Background: a slipping clutch on a robot joint's motor shaft has a friction ring on each side of a toothed plate. Each ring needs a smooth, hard face to rub on, and that face must turn with the shaft.
- The shaft is 22 mm in diameter, with one flat 10.3 mm from its axis.
- The friction ring is 40 mm outside and 22.2 inside.
- One piece backs onto a shaft shoulder 25 mm across; the other is pressed by the rim of a 40 mm disc spring with 175 N. Both should be the same piece.
- Each face passes up to 1.1 Nm to the shaft.
- Two go in each joint, 360 a year.

A D-shaped bore picks up the shaft's flat, so no key or pin is needed. It has 0.1 mm of clearance on the radius and at the flat, and the piece slides freely as the linings wear. The outside is 40 mm, to cover the whole friction ring and give the spring's rim a seat.

The torque passes near the end of the flat. With the clearance taken up, the shaft's edge bears about 3.3 mm off the middle: 1,100 / 3.3 is some 330 N on an edge 0.8 mm thick. Soft sheet would be pushed out of shape there, so it is laser cut from hard spring steel strip, which also has the smooth face that the lining wants.

Nothing marks front or back, and it fits in both places. One weakness remains: the shoulder supports only the inner edge, so pressure on that side leans inward, and the slip torque has to be measured.

The part in OpenSCAD (millimetres):

```openscad
// Large brake shim.

$fn = 96;

SHIM_T = 0.8;

end_r = 11;
spring_r = 20;  // of the brake's disc spring
flat = end_r - 0.7;

module bore() {
    r = end_r + 0.1;
    intersection() {
        circle(r);
        translate([flat + 0.1 - 2 * r, -r])
            square(2 * r);
    }
}

linear_extrude(SHIM_T)
    difference() {
        circle(spring_r);
        bore();
    }
```
